The bridge needs a small blank plate on its front face for identification, which will be marked on it later. The face is flat anodised aluminium, 120 mm tall, and belongs to a hollow girder that we don't want to drill for this. Measured from the bridge's middle, another plate ends at 100 mm and a bracket begins at 590 mm; keep between them. The marking needs about 90 × 50 mm and should read light on dark. The plate rides with the bridge at up to 1.5 m/s and stops at 8 m/s², so it must be light and have no corner that catches a cleaning cloth. Thirty a year.

With no holes allowed, the plate is bonded, so it should be thin, flat and light. I cut it by laser from 1 mm 5052 sheet and anodise it black; marking through the black layer shows the bright metal.

At 100 × 60 mm it gives the marking a 5 mm border. It weighs 16 g, so a stop at 8 m/s² pulls on the bond with 0.13 N, next to nothing over 60 cm². It starts 115 mm from the bridge's middle, 15 mm clear of its neighbour, and stays wholly on the girder's flat face. The corners are rounded to 3 mm so that nothing catches.

The model, in CadQuery:

```python
"""Small face plate."""

import cadquery as cq

FACE_PLATE_T = 1
SMALL_FACE_PLATE = ((115, 215), (-35, 25))

xs, ys = SMALL_FACE_PLATE

result = (
    cq.Workplane("XY")
    .center(sum(xs) / 2, sum(ys) / 2)
    .rect(xs[1] - xs[0], ys[1] - ys[0])
    .extrude(FACE_PLATE_T)
    .edges("|Z")
    .fillet(3)
)
```
